In an ankle brace this wheel turns with the foot and winds a 2 mm steel cable at 27 mm radius over the hinge. It turns inside a 20 mm square tube, 17.8 mm inside, passing through windows 9.4 mm wide that are closed above and below, with 0.4 mm of end play; the tube's end lies 13 mm below the hinge, with a notch 12 mm wide in its front and rear walls that reaches 1.2 mm above the hinge, and a separate bridge closes the rim after fitting. Measured from the hinge, a 6 mm shoulder bolt lies at zero and clamps the hub between two 10 mm journals, the footplate's two M5 screws and 7 mm sleeves at 18 mm fore and aft and 11.5 mm down, and a cable adjuster on an axis 29 mm down: a barrel with its washers, 13.1 mm long together, and an M5 screw that runs forward out of it, keyed by a 2 mm pin 12.5 mm forward and 25.9 mm down. Cable tension reaches 1,185 N and foot roll 20 N m; it must stop the foot at 60 degrees toes down. Sweat; 100 a year.

A closed ring could never enter closed windows, so the rim is open at the top. Its gap is 20.6 mm wide and straddles the 20 mm tube; two shoulders beside it seat the bridge.

The wheel is milled in 7075 and left bare, so its life in sweat is to be tested. It is 8 mm thick, which leaves room in a 9.4 mm window for end play. The rim runs from 20.5 to 28 mm radius, with a groove 2.3 mm wide and 2 mm deep that hides the cable. An 11 mm spoke joins hub and base, and lands on the tube at 60 degrees. Bosses of 6 mm radius carry the screws, with 7.1 mm pilots 2.5 mm deep, so that the sleeves take shear. A bay in the base traps the adjuster. Inside corners are 1.7 mm for the cutter, and 3 mm where the rim takes the cable's load.

CAD program (CadQuery, mm):

```python
"""Pulley. Lies flat: y is up on the foot, and +z is the outer side."""

import math
import cadquery as cq

PIVOT_D = 6
FACE_BREAK = 0.15  # journals and hub meet on rings of 42 mm2; the locknut takes 4 N m, for 3.5 kN and 83 MPa
PULLEY_R, RIM_R, PULLEY_T = 28, 20.5, 8
HUB_R, SPOKE_W = 7, 11
SCALLOP_R, SCALLOP_FLOOR = 5, -17.5
RELIEF_W, RELIEF_DEPTH = 1, 0.6
CUTTER_R, BOSS_BLEND_R = 1.7, 3  # inside corners; the larger one is where the rim takes the cable's load
BOLT_X, BOLT_Z, BOLT_HOLE, BOSS_R = 18, -11.5, 5.3, 6
HEAD_SEAT_D, HEAD_SEAT_DEPTH = 10.2, 1
PILOT_D, PILOT_DEPTH = 7.1, 2.5  # the footplate's sleeve nuts are dowels through plate, spacer and pulley
BASE_W, BASE_KNEE, BASE_FLOOR = 31, -26, -32.4
BAY_W, BAY_TOP = 13.1, -23.2
EDGE_BREAK = 0.3
CABLE_D, CABLE_R = 2, 27
GROOVE_W, CABLE_BEND = 2.3, 11.5  # the groove leads it into the adjuster on a curve where it lies still
BRIDGE_FLOOR, BRIDGE_HALF, BRIDGE_TAPER = 17, 11.5, 14
SHOULDER_X, SHOULDER_T = 10.3, 1.5  # the bridge's round lower corners sit on two shoulders, between which the tube just passes
EAR_T, EAR_ANGLE = 2, 48
EAR_SCREW_R, EAR_SCREW_ANGLE, EAR_TAP_DEPTH = 23.7, 39, 3.7
CORE_D, CORE_PAST = 1.6, 0.8  # drilled beyond the M2 threads
ADJUSTER_Z = -29
STUD_HOLE = 5.1
STUD_FLAT = 1.9
KEY_X = 12.5
KEY_D = 2
KEY_DEPTH = 6.7
KEY_PLAY = 0.2
KEY_Z = ADJUSTER_Z + STUD_FLAT + KEY_PLAY + KEY_D / 2


def polar(radius, degrees, centre=(0, 0)):
    angle = math.radians(degrees)
    return (centre[0] + radius * math.cos(angle), centre[1] + radius * math.sin(angle))


def nearest(first, *others):
    selector = cq.selectors.NearestToPointSelector((*first, 0))
    for spot in others:
        selector = selector + cq.selectors.NearestToPointSelector((*spot, 0))
    return selector


FLANK_ANGLE = 180 + math.degrees(math.atan2(-BASE_KNEE, BASE_W / 2) - math.acos(PULLEY_R / math.hypot(BASE_W / 2, BASE_KNEE)))
BOLTS = [(-BOLT_X, BOLT_Z), (BOLT_X, BOLT_Z)]
EAR_SCREWS = [polar(EAR_SCREW_R, 90 + way * EAR_SCREW_ANGLE) for way in (-1, 1)]
SCALLOP = (SPOKE_W / 2 + SCALLOP_R, SCALLOP_FLOOR + SCALLOP_R)
BEND_CENTRE = (
    (CABLE_R - CABLE_BEND - (ADJUSTER_Z + CABLE_BEND) * polar(1, FLANK_ANGLE)[1]) / polar(1, FLANK_ANGLE)[0],
    ADJUSTER_Z + CABLE_BEND,
)
inner, outer = -PULLEY_T / 2, PULLEY_T / 2


def keystone():
    """The bridge's place in the rim: two flanks, which curve in to its floor."""
    top = PULLEY_R + 2
    wide = BRIDGE_HALF + math.tan(math.radians(BRIDGE_TAPER)) * (top - BRIDGE_FLOOR)
    return (
        cq.Workplane("XY")
        .polyline([(BRIDGE_HALF, BRIDGE_FLOOR), (wide, top), (-wide, top), (-BRIDGE_HALF, BRIDGE_FLOOR)])
        .close()
        .extrude(outer, both=True)
        .edges("|Z")
        .edges("<Y")
        .fillet(CUTTER_R)
    )


def opening():
    """The window between hub, spoke, bosses and rim."""
    lip = BRIDGE_FLOOR - SHOULDER_T
    above, below = (
        [(way * x, z) for way in (-1, 1)]
        for x, z in ((BOLT_X + 1, BOLT_Z + BOSS_R), (BOLT_X - BOSS_R + 2, BOLT_Z - BOSS_R + 1))
    )
    sketch = (
        cq.Sketch()
        .circle(RIM_R)
        .push([(0, (SCALLOP[1] - PULLEY_R) / 2)])
        .rect(2 * PULLEY_R, SCALLOP[1] + PULLEY_R, mode="s")
        .reset()
        .push([SCALLOP, (-SCALLOP[0], SCALLOP[1])])
        .circle(SCALLOP_R)
        .reset()
        .clean()
        .push(BOLTS)
        .circle(BOSS_R, mode="s")
        .reset()
        .circle(HUB_R, mode="s")
        .push([(0, -PULLEY_R / 2)])
        .rect(SPOKE_W, PULLEY_R, mode="s")
        .reset()
        .push([(0, (lip + PULLEY_R) / 2)])
        .rect(2 * PULLEY_R, PULLEY_R - lip, mode="s")
        .reset()
        .clean()
        .vertices(nearest(*above, (-RIM_R, lip), (RIM_R, lip), (-SPOKE_W / 2, -HUB_R), (SPOKE_W / 2, -HUB_R)))
        .fillet(BOSS_BLEND_R)
        .reset()
        .vertices(nearest(*below))
        .fillet(CUTTER_R)
        .reset()
    )
    return cq.Workplane("XY").placeSketch(sketch).extrude(outer, both=True)


def pulley_body():
    flank = polar(PULLEY_R, FLANK_ANGLE)
    bay_length = BAY_TOP - BASE_FLOOR + BAY_W
    bay = (
        cq.Workplane("XY")
        .box(BAY_W, bay_length, PULLEY_T)
        .edges("|Z")
        .fillet(CUTTER_R)
        .translate((0, BAY_TOP - bay_length / 2, 0))
    )
    tube_gap = (
        cq.Workplane("XY")
        .box(2 * SHOULDER_X, PULLEY_R - HUB_R - 1, PULLEY_T)
        .translate((0, (PULLEY_R + HUB_R + 1) / 2, 0))
    )
    return (
        cq.Workplane("XY")
        .moveTo(*flank)
        .lineTo(-BASE_W / 2, BASE_KNEE)
        .lineTo(-BASE_W / 2, BASE_FLOOR)
        .lineTo(BASE_W / 2, BASE_FLOOR)
        .lineTo(BASE_W / 2, BASE_KNEE)
        .lineTo(-flank[0], flank[1])
        .threePointArc((0, PULLEY_R), flank)
        .close()
        .extrude(outer, both=True)
        .edges("|Z")
        .edges(">>Y[1]")
        .fillet(2 * CUTTER_R)
        .cut(bay)
        .cut(opening())
        .cut(keystone())
        .cut(tube_gap)
    )


def groove():
    """Its floor is the line on which the cable lies, from its run-out at the front to the adjuster."""
    floor, bend = CABLE_R - CABLE_D / 2, CABLE_BEND - CABLE_D / 2
    far, end = 2 * PULLEY_R, (1 - BAY_W / 2, ADJUSTER_Z + CABLE_D / 2)
    return (
        cq.Workplane("XY")
        .moveTo(floor, BOLT_Z)
        .lineTo(floor, 0)
        .threePointArc(polar(floor, FLANK_ANGLE / 2), polar(floor, FLANK_ANGLE))
        .lineTo(*polar(bend, FLANK_ANGLE, BEND_CENTRE))
        .threePointArc(polar(bend, (FLANK_ANGLE + 270) / 2, BEND_CENTRE), polar(bend, 270, BEND_CENTRE))
        .lineTo(*end)
        .lineTo(end[0], -far)
        .lineTo(-far, -far)
        .lineTo(-far, far)
        .lineTo(far, far)
        .lineTo(far, BOLT_Z)
        .close()
        .extrude(GROOVE_W / 2, both=True)
    )


def ear_sector(angle):
    return (
        cq.Workplane("XY", origin=(0, 0, inner))
        .moveTo(*polar(BRIDGE_FLOOR, 90 - angle))
        .threePointArc((0, BRIDGE_FLOOR), polar(BRIDGE_FLOOR, 90 + angle))
        .lineTo(*polar(2 * PULLEY_R, 90 + angle))
        .lineTo(*polar(2 * PULLEY_R, 90 - angle))
        .close()
        .extrude(EAR_T)
    )


def spoke_relief():
    """A shallow step along the foot of the spoke."""
    return (
        cq.Workplane("XY", origin=(0, 0, outer))
        .pushPoints([(way * (SCALLOP[0] - RELIEF_W), SCALLOP[1] - 2 * RELIEF_W) for way in (-1, 1)])
        .circle(SCALLOP_R - RELIEF_W)
        .extrude(-RELIEF_DEPTH)
    )


part = pulley_body().cut(groove()).cut(ear_sector(EAR_ANGLE)).cut(spoke_relief())

part = (
    part.copyWorkplane(cq.Workplane("XY", origin=(0, 0, outer)))
    .pushPoints(BOLTS)
    .cboreHole(BOLT_HOLE, HEAD_SEAT_D, HEAD_SEAT_DEPTH)
    .pushPoints([(0, 0)])
    .hole(PIVOT_D)  # H7 on the 6 mm shoulder
)

part = (
    part.copyWorkplane(cq.Workplane("XY", origin=(0, 0, inner)))
    .pushPoints(BOLTS)
    .circle(PILOT_D / 2)
    .cutBlind(PILOT_DEPTH)
    .pushPoints(EAR_SCREWS)
    .circle(1)
    .cutBlind(EAR_T + EAR_TAP_DEPTH)  # M2
    .pushPoints(EAR_SCREWS)
    .circle(CORE_D / 2)
    .cutBlind(EAR_T + EAR_TAP_DEPTH + CORE_PAST)
    .pushPoints([(KEY_X, KEY_Z)])
    .circle(KEY_D / 2)
    .cutBlind(KEY_DEPTH)
)

part = (
    part.edges("<Z")
    .edges("%CIRCLE")
    .filter(lambda edge: round(2 * edge.radius(), 2) in (PILOT_D, KEY_D))
    .chamfer(EDGE_BREAK)
)
part = (
    part.edges("%CIRCLE")
    .edges(
        cq.selectors.BoxSelector(
            (-HUB_R / 2, -HUB_R / 2, -PULLEY_T), (HUB_R / 2, HUB_R / 2, PULLEY_T), boundingbox=True
        )
    )
    .chamfer(FACE_BREAK)
)

stud_hole = cq.Workplane("YZ").center(ADJUSTER_Z, 0).circle(STUD_HOLE / 2).extrude(BASE_W)

result = part.cut(stud_hole)
```
